Our pass box has a window in each 30 mm door, made of two panes with an air space between them. I need the lining that closes this space off from the hollow of the door. Each pane sits on a ring-shaped ledge of 1.2 mm stainless 304. Both ledges have the same opening, 267 wide by 272 high with 26 corner radii, and the two lie exactly opposite each other. Measured from the door's outer face, their facing surfaces are at 7.2 and 22.8. The lining joins both ledges all the way round, before the glass goes in. People look straight at it through the panes, and nobody can reach it again afterwards, so it has to stay bright and shed nothing. It mustn't narrow the view. No load is planned for it and nothing moves. Rooms run from 5 to 40 °C. We need 600 a year.

The space between the ledges is 22.8 - 7.2 = 15.6 mm, so the collar is a strip of that width, standing on edge. Its inner face follows the ledges' opening, 267 x 272 with 26 radii. It takes nothing from the view, and its edges meet both ledges where they can be welded.

It is stainless 304, like the ledges, so the welds join like to like. The strip is 1.2 thick, also like them, and both sides of each seam heat alike. It is cut by laser and rolled at the four corners. One strip needs a single butt joint, where four separate sides would need four, all in plain sight. That joint lies in the middle of the top side, on a straight run, with a gap of 0.3 for the weld to fill.

The collar is polished, because it can't be cleaned once the panes are in.

The model, in CadQuery:

```python
"""Window collar. A strip, rolled at the corners and butted at the top, that lines the opening between the panes.

The origin is the middle of the opening, 15 behind the door's outer face; y is up, z out of that face.
"""

import cadquery as cq

SKIN = 1.2
RELIEF = 0.3  # gap at the butt joint, which the weld fills
DOOR_T = 30
PANE_W = 311
PANE_H = 316
PANE_R = 48
BORDER = 22
PANE_T = 5
TAPE_T = 1


def border(width, height, depth, band, radius):
    """A rectangular ring."""
    ring = cq.Workplane("XY").box(width, height, depth).edges("|Z").fillet(radius)
    opening = (
        cq.Workplane("XY")
        .box(width - 2 * band, height - 2 * band, depth)
        .edges("|Z")
        .fillet(radius - band)
    )
    return ring.cut(opening)


inset = BORDER - SKIN
depth = 2 * (DOOR_T / 2 - PANE_T - TAPE_T - SKIN)

result = border(PANE_W - 2 * inset, PANE_H - 2 * inset, depth, SKIN, PANE_R - inset).cut(
    cq.Workplane("XY").box(RELIEF, BORDER, DOOR_T).translate((0, PANE_H / 2 - inset, 0))
)
```
